Piston rod of a suspension damper. Datum: the shoulder against which the piston's parts are clamped; up is out of the damper.

- Below the shoulder: a stack of parts with bores of 6.1 to 6.4 mm, 24.3 high, then an M6 nut 5.2 high. Pull: 2,400 N.
- Stop ring, 3.04 thick, to be swaged on with its upper face at 9.7. A buffer above pushes it down with 1,720 N.
- Guide bush, bore 11, at 18 to 30 with the rod fully out; above it an oil seal with a scraper, to 37.5. The rod slides in by up to 117.5 mm.
- Upper eye's boss: socket 11.05 from 169.5 to 172.5, then a cone of 30° a side, then an M8 × 1 thread up to 189. It is tightened with 20 Nm while the rod is held, and later bends the rod with 7 Nm.
- The seal is fitted over the upper end. Grit and salt outside.
- 30,000 a year.

Seal life asks for a hard, smooth surface, and both ends need soft threads. C45 gives both: only the running length is induction hardened, to 56 HRC. It is ground to 10.94 and chromed 20 µm thick, which makes 10.98 in the 11 mm bush.

The lower stem is 6 mm and 31 long. Only its last 7.5 mm is threaded, so nearly all of the stack sits on plain shank. A 10 mm groove takes the stop ring: 1,720 N / 15.5 mm² = 111 MPa on its edge.

The upper 30° cone leads the seal on and then seats in the boss. Behind it a 6.6 mm neck relieves the thread. Tightening is estimated to pull 9.5 kN, or 278 MPa there.

Flats 9 mm across let a spanner hold the rod. They start at 160 mm, 5 mm beyond the seal's furthest reach, and run out in a radius so that the lips slide over them at assembly. Bending there is 7,000 / 113 = 62 MPa.

The part in FreeCAD (millimetres):

```python
"""Rod. z = 0 at the shoulder that carries the piston."""

import FreeCAD as App
import Part
from FreeCAD import Vector
from math import cos, radians, sin, tan

SHANK_L = 8
SOCKET_L = 3
TUBE_D = 38.1
BODY_END_X = 258
MOUTH_D = 36
SPRING_X = 176.5
SPRING_L = 220
SEAT_T = 3.04
DISH_H = 5
ROD_D = 10.94  # 11 f7 once chromed
ROD_X = 217  # shoulder at the piston's end
STEM_D = 6
STEM_L = 31
STUD_D = 8
STUD_L = 14
CONE, NECK_D, NECK_R = 30, 6.6, 2  # the cone leads the seal on and seats in the boss; the neck relieves the thread
FLAT_AF, FLAT_L, FLAT_R, FLAT_DROP = 9, 5.5, 3.2, 7.5  # spanner flats, their middle so far below the cone
TIP_CHAMFER, SHOULDER_CHAMFER = 0.7, 0.4
COLLAR_T = 3.04
GROOVE_D = 10
BUFFER_L = 8
PLUG_L = 5
GUIDE_T = 15
CAP_T = 2.28
RIM_T = (TUBE_D - MOUTH_D) / 2
CAP_X = BODY_END_X - RIM_T - CAP_T
GUIDE_X = CAP_X - GUIDE_T  # underside of its flange
BUFFER_X = GUIDE_X - PLUG_L - BUFFER_L
COLLAR_X = BUFFER_X - COLLAR_T
ROD_SEAT_X = SPRING_X + SPRING_L
BUMP_X = ROD_SEAT_X - DISH_H
BOSS_X = BUMP_X + SEAT_T - SHANK_L
ROD_L = BOSS_X + SOCKET_L - ROD_X  # from the piston's shoulder to the cone
FLAT_Z = ROD_L - FLAT_DROP


def on_cone(d):
    """How far past the rod's full diameter its cone is d across."""
    return (ROD_D - d) / 2 / tan(radians(CONE))


NECK_POINT_D = NECK_D - 2 * NECK_R * (1 / cos(radians(CONE)) - 1)

neck, tip = ROD_L + on_cone(NECK_POINT_D), ROD_L + STUD_L
stud = neck + on_cone(NECK_POINT_D) - on_cone(STUD_D)
groove = COLLAR_X - ROD_X
# where the neck's radius runs into the cones on either side
neck_end_r = NECK_D / 2 + NECK_R * (1 - cos(radians(CONE)))
neck_half_l = NECK_R * sin(radians(CONE))

neck_start = Vector(neck_end_r, 0, neck - neck_half_l)
neck_end = Vector(neck_end_r, 0, neck + neck_half_l)

below_neck = Part.makePolygon([
    Vector(0, 0, -STEM_L),
    Vector(STEM_D / 2 - TIP_CHAMFER, 0, -STEM_L),
    Vector(STEM_D / 2, 0, -STEM_L + TIP_CHAMFER),
    Vector(STEM_D / 2, 0, 0),
    Vector(ROD_D / 2 - SHOULDER_CHAMFER, 0, 0),
    Vector(ROD_D / 2, 0, SHOULDER_CHAMFER),
    Vector(ROD_D / 2, 0, groove),
    Vector(GROOVE_D / 2, 0, groove),
    Vector(GROOVE_D / 2, 0, groove + COLLAR_T),
    Vector(ROD_D / 2, 0, groove + COLLAR_T),
    Vector(ROD_D / 2, 0, ROD_L),
    neck_start,
])
neck_arc = Part.Arc(neck_start, Vector(NECK_D / 2, 0, neck), neck_end).toShape()
above_neck = Part.makePolygon([
    neck_end,
    Vector(STUD_D / 2, 0, stud),
    Vector(STUD_D / 2, 0, tip - TIP_CHAMFER),
    Vector(STUD_D / 2 - TIP_CHAMFER, 0, tip),
    Vector(0, 0, tip),
    Vector(0, 0, -STEM_L),
])
profile = Part.Wire(below_neck.Edges + [neck_arc] + above_neck.Edges)
rod = Part.Face(profile).revolve(Vector(0, 0, 0), Vector(0, 0, 1), 360)

# the flats run out in a radius, over which the seal's lips slide
flat_h = FLAT_L + 2 * FLAT_R
flats = []
for y in (-FLAT_AF / 2 - ROD_D, FLAT_AF / 2):
    box = Part.makeBox(2 * ROD_D, ROD_D, flat_h, Vector(-ROD_D, y, FLAT_Z - flat_h / 2))
    along_x = [e for e in box.Edges if abs(e.tangentAt(e.FirstParameter).x) > 0.9]
    flats.append(box.makeFillet(FLAT_R, along_x))

result = rod.cut(flats)
Part.show(result)
```
